- Carries the tilt servo of a pilot's camera on the nose of a cleaning drone.
- Datum: middle of the tilt axis; x along the axis, y forward, z up.
- Nose wall: flat, at y = -30. Screw points for 2.9 mm tapping screws at (x, z) = (-8, 0) and (42, 14). A 9 mm lead hole at (8, 12) must stay open.
- Servo: body from x = 20 to 44, y = -17 to 6, z = ±6. Its tabs bear on a face at x = 26 and take 2.2 × 6.5 tapping screws at y = -19.5 and 8.5, z = 0. The tabs are 2 mm thick.
- Camera and carrier sweep a 21 mm radius about the axis, up to x = 19.
- Servo and camera are fitted from below as one unit.
- Peak servo torque 0.3 N·m; outdoors, in spray.
- 50 a year.

Fitting the servo from below decides the shape: the arm that holds it has a slot open at the bottom, 23.6 mm long for the 23 mm body, from y = -17.3 to 6.3. Sintering holds about ±0.3 mm, so a 23.2 mm slot could come out at 22.9 mm and keep the servo out; this one is still 23.3 mm at its shortest. For the same reason its top is at z = 6.4, 0.4 mm above the body.

I sinter the bracket in PA12, as one piece with no tooling. A 3 mm back plate, 62 × 32 mm, lies on the nose wall with two 3.2 mm screw holes and the 9 mm lead hole. From it a 6 mm thick arm runs forward between x = 20 and 26. It stays 1 mm clear of the camera's carrier, and its outer face is the seat for the servo's tabs.

The servo screws are 28 mm apart, so 0.3 N·m puts about 11 N on each. They cut into 1.7 mm pilots, with 4.5 mm of thread behind the tabs. Above the slot, 6.6 mm of material joins the arm's two ends.

CAD program (FreeCAD, mm):

```python
"""Gimbal bracket."""

import FreeCAD as App
import Part
from FreeCAD import Vector

HUB_NOSE_Y = 130
TILT_Y = 160
TILT_Z = 426
SERVO_X, SERVO_SIZE, SERVO_SHAFT_BACK, SERVO_SCREW_PITCH = 20, (24, 23, 12), 5.5, 28
GIMBAL_SCREWS = [(-8, 426), (42, 440)]
X, Y = Vector(1, 0, 0), Vector(0, 1, 0)


def block(x0, x1, y0, y1, z0, z1):
    return Part.makeBox(x1 - x0, y1 - y0, z1 - z0, Vector(x0, y0, z0))


def holes(shape, starts, along, d, depth):
    for start in starts:
        shape = shape.cut(Part.makeCylinder(d / 2, depth, Vector(*start), along))
    return shape


NOSE_LEAD_AT = (8, 438)
SERVO_SCREWS = [(-SERVO_SHAFT_BACK + side * SERVO_SCREW_PITCH / 2, 0) for side in (-1, 1)]
SERVO_TAB_X = SERVO_X + 6

back, y0, y1 = HUB_NOSE_Y - TILT_Y, SERVO_SCREWS[0][0], SERVO_SCREWS[1][0]
bracket = block(-14, 48, back, back + 3, -12, 20)
bracket = bracket.fuse(block(SERVO_X, SERVO_TAB_X, back, y1 + 4, -SERVO_SIZE[2] / 2, 13)).removeSplitter()
# the servo's slot, with room for sintering: 0.3 at each end and 0.4 above
bracket = bracket.cut(block(SERVO_X, SERVO_TAB_X, y0 + 2.2, y1 - 2.2, -SERVO_SIZE[2], SERVO_SIZE[2] / 2 + 0.4))
bracket = holes(bracket, [(SERVO_TAB_X, y, z) for y, z in SERVO_SCREWS], -X, 1.7, 6)
bracket = holes(bracket, [(x, back, z - TILT_Z) for x, z in GIMBAL_SCREWS], Y, 3.2, 3)
bracket = holes(bracket, [(NOSE_LEAD_AT[0], back, NOSE_LEAD_AT[1] - TILT_Z)], Y, 9, 3)

result = bracket
Part.show(result)
```
